At the end of a 10 kg robot arm, this part joins the last joint to the tool and lets us measure the force on the tool, up to 100 N and 10 N m.

Take the tool face as z = 0. It follows ISO 9409-1-50-4-M6: Ø63, recess Ø31.5, four M6 on a 50 mm circle, one 6 mm pin hole.

On the other side the joint offers a Ø81 spigot, 9 mm long, with eight radial M3 threads half way along it. The joint's barrel is 90 mm across, and its face may be up to 35 mm from the tool face. A flat rubber band 9 mm wide will cover the screws.

Strain gauges and a Ø44 × 4 mm amplifier go inside, and an M8 socket for tools in the side. The wrist can load the part with 54 N m. It is wiped daily. 200 a year.

To measure force, something has to bend in a known way. I let the whole tool load pass through four short spokes between a Ø63 hub and the outer ring, and the gauges sit on those.

The part is turned from 6061-T6, 30 mm from face to face. The spokes are milled and the tool face drilled, tapped and reamed in one set-up. A groove from the tool side leaves a 5 mm web, and four curved slots cut it into spokes 5 mm wide. Through these slots the daily wiping would wet the gauges and the amplifier, so a rubber ring, Ø63 inside, Ø76 outside and 2 mm thick, is glued into the groove, 4.5 mm behind the tool face. It clears the spokes by 2.5 mm and is far too soft to take a share of the load that matters.

At worst two opposite spokes take the whole 54 N m, so each carries about 54,000 / (2 × 34.75) = 780 N. Simple bending gives some 110 MPa; as the hub also tilts, I allow 120, still under half the yield. The strain at 10 N m is to be tested.

The joint side is an Ø81 socket with eight countersunk holes and a recessed seat for the band. The amplifier lies on the hub's flat back. The socket for tools has a small flat in the side wall.

The part in FreeCAD (millimetres):

```python
"""Tool flange. The tool face is z = 0; the socket for the last joint opens toward +z.
The whole load of the tool passes four spokes, which are the force sensor's springs: 330 microstrain at 10 N m, 120 MPa at the wrist's peak."""

import math
import FreeCAD as App
import Part
from FreeCAD import Vector

PITCH = {2: 0.4, 2.5: 0.45, 3: 0.5, 4: 0.7, 5: 0.8, 6: 1, 8: 1.25, 10: 1.5}  # ISO 261
CLEAR = {2: 2.4, 2.5: 2.9, 3: 3.4, 4: 4.5, 5: 5.5, 6: 6.6, 8: 9, 10: 11}  # ISO 273
SUNK_HEAD, SUNK_BELOW = 2.24, 0.2  # ISO 10642 head over thread; how far a head lies under its face
LEAD = 0.4
TOOL_LENGTH = 92
TOOL_FACE, TOOL_BOSS, TOOL_RECESS, TOOL_PCD, TOOL_PIN, TOOL_WEB = 63, 6.5, 31.5, 50, 6, 14  # ISO 9409-1-50-4-M6
TOOL_BORE = 76
TOOL_SPOKE = 5
TOOL_SLOT = 6


class SMALL:
    """One size of joint. Its origin is where the branch (+x) meets the barrel; the cap is toward +z, the output toward -z."""
    d = 90  # barrel
    neck = 88  # branch
    out = 62  # origin to the next link's face
    band = 9
    screws = 8  # in each circle
    radial = 3  # thread of the screws under the band
    spigot = 81
    seat = neck - 0.6


Z = Vector(0, 0, 1)


def polar(radius, degrees, z=0):
    return Vector(radius * math.cos(math.radians(degrees)), radius * math.sin(math.radians(degrees)), z)


# A place is a point on a face and the normal that points out of the material.
def circle(pcd, count, z, start=0.0, down=False):
    return [(polar(pcd / 2, start + 360 * k / count, z), -Z if down else Z) for k in range(count)]


def spokes(d, count, z):
    angles = [360 * (k + 0.5) / count for k in range(count)]
    return [(polar(d / 2, angle, z), polar(1, angle)) for angle in angles]


def turned(points):
    """A round piece from its half section, as (diameter, z) or (diameter, z, chamfer)."""
    spots, section = [Vector(p[0] / 2, 0, p[1]) for p in points], []
    for k, (p, here) in enumerate(zip(points, spots)):
        if len(p) > 2:
            section += [here + (other - here).normalize() * p[2] for other in (spots[k - 1], spots[(k + 1) % len(spots)])]
        else:
            section.append(here)
    face = Part.Face(Part.makePolygon(section + section[:1]))
    return face.revolve(Vector(0, 0, 0), Z, 360)


def ring(bore, d, z, height):
    return turned([(bore, z), (d, z), (d, z + height), (bore, z + height)])


def drill(shape, places, d, depth):
    return shape.cut([Part.makeCylinder(d / 2, depth, point, -normal) for point, normal in places])


def tap(shape, places, thread, depth):
    """A blind thread, with the tap drill going on beneath it."""
    shape = drill(shape, places, thread, depth)
    return drill(shape, places, round(thread - PITCH[thread] + 0.01, 1), depth + 2 * PITCH[thread])


def countersink(shape, places, thread, depth):
    mouth = SUNK_HEAD * thread / 2 + SUNK_BELOW + 0.2
    shape = shape.cut([Part.makeCone(mouth, thread / 2, mouth - thread / 2, point + normal * 0.2, -normal)
                       for point, normal in places])
    return drill(shape, places, CLEAR[thread], depth)


def band_screws(s, face):
    """The radial screws of a socket whose mouth is at face."""
    return spokes(s.seat, s.screws, face - s.band / 2)


def socket(shape, s, face):
    """Bore, band seat and screw holes where a spigot goes in."""
    shape = shape.cut(turned([(0, face), (s.spigot + 2 * LEAD, face), (s.spigot, face - LEAD),
                              (s.spigot, face - s.band - 0.5), (0, face - s.band - 0.5)]))
    shape = shape.cut(ring(s.seat, s.d + 4, face - s.band, s.band))
    return countersink(shape, band_screws(s, face), s.radial, (s.seat - s.spigot) / 2 + 1)


TOOL_H, TOOL_THREAD = TOOL_LENGTH - SMALL.out, 5.5
TOOL_PORT = (Vector(0, SMALL.neck / 2 - 1, TOOL_WEB - 0.1), Vector(0, 1, 0))


def make_turned_tool_flange():
    flange = turned([(0, 6), (TOOL_RECESS, 6), (TOOL_RECESS, 0, LEAD), (TOOL_FACE, 0, LEAD), (TOOL_FACE, TOOL_BOSS - 3), (SMALL.neck, TOOL_BOSS - 3, 3),
                     (SMALL.neck, TOOL_H), (TOOL_BORE, TOOL_H), (TOOL_BORE, TOOL_WEB), (0, TOOL_WEB)])
    return socket(flange, SMALL, TOOL_H)


def arc_slot(radius, half_angle, width, height):
    """A slot along an arc about the z axis, with round ends; it lies across +x."""
    r, a = width / 2, half_angle
    inner, outer = radius - r, radius + r
    edges = [
        Part.Arc(polar(outer, -a), polar(outer, 0), polar(outer, a)).toShape(),
        Part.Arc(polar(outer, a), polar(radius, a) + polar(r, a + 90), polar(inner, a)).toShape(),
        Part.Arc(polar(inner, a), polar(inner, 0), polar(inner, -a)).toShape(),
        Part.Arc(polar(inner, -a), polar(radius, -a) + polar(r, -a - 90), polar(outer, -a)).toShape(),
    ]
    return Part.Face(Part.Wire(edges)).extrude(Vector(0, 0, height))


radius = (TOOL_FACE + TOOL_BORE) / 4
spoke = math.degrees(math.asin((TOOL_SPOKE + TOOL_SLOT) / 2 / radius))

flange = make_turned_tool_flange()
flange = flange.cut(ring(TOOL_FACE, TOOL_BORE, 0, TOOL_WEB - TOOL_SPOKE))
slot = arc_slot(radius, 45 - spoke, TOOL_SLOT, TOOL_WEB)
flange = flange.cut([slot.rotated(Vector(0, 0, 0), Z, 90 * k) for k in range(4)])
flange = tap(flange, circle(TOOL_PCD, 4, 0, down=True), 6, 10.2)
flange = drill(flange, circle(TOOL_PCD, 1, 0, 45, down=True), TOOL_PIN + 0.02, 7)
flange = flange.cut(Part.makeCylinder(11 / 2, 2, *TOOL_PORT))
flange = drill(flange, [TOOL_PORT], 8, TOOL_THREAD)

result = flange.removeSplitter()
Part.show(result)
```
